Two push rods tilt a robot's foot. Each ends in a ball joint at the heel, and one cross screw clamps both balls. A spacer is needed outside each ball, between it and the screw's head or nut. With 300 robots a year that makes 1200.

- Ball: 12.7 mm sphere, 9 wide, bore 6, with a flat end face 9 across.
- Eye round the ball: 20 mm across, 6.75 wide. It tilts up to 21° and must touch nothing.
- Screw: 6 mm shank, head 10 mm across; nut M5, 8 across flats.
- Clamp force: about 5 kN.
- Indoors, with no regular oiling.

The eye's inner edge is what a spacer would foul. Tilted by 21°, that edge comes within about 3.85 mm of the screw's axis, so a plain 9 mm collar against the ball would be struck. I turn a neck 7.2 mm across and 1.2 long at the ball's side, which leaves about 0.25 mm. From there a cone opens to 9 mm, to give the head and the nut a wider seat. The whole piece is 2.5 mm thick, enough to keep the screw's head out of the eye's way.

The neck is the weak place: 5000 N on π/4 × (7.2² − 6.04²) = 12 mm² is about 415 MPa. Mild steel would yield, so I use tempered 42CrMo4. The piece is turned and parted from bar in one chucking, tumbled, and blackened against rust.

CAD program (build123d, mm):

```python
"""Heel spacer."""

from build123d import *

def turned(outline):
    """Adds a turned body to the piece being built."""
    with BuildSketch(Plane.XZ) as half:
        Polygon(*outline, align=None)
    revolve(half.sketch, Axis.Z)


BALL_BORE = 6
HEEL_SLEEVE_D = 9
HEEL_NECK_D, HEEL_NECK_L, HEEL_SPACER_T = 7.2, 1.2, 2.5  # the neck leaves the eye room to tilt 23 degrees


def heel_spacer_outline():
    """The ball's face is z = 0; the bolt's head or its nut bears on the wide end."""
    bore, neck, r = BALL_BORE / 2 + 0.02, HEEL_NECK_D / 2, HEEL_SLEEVE_D / 2
    return [(bore, 0), (neck, 0), (neck, HEEL_NECK_L), (r, HEEL_SPACER_T - 0.3), (r, HEEL_SPACER_T), (bore, HEEL_SPACER_T)]


with BuildPart() as spacer:
    turned(heel_spacer_outline())

result = spacer.part
```
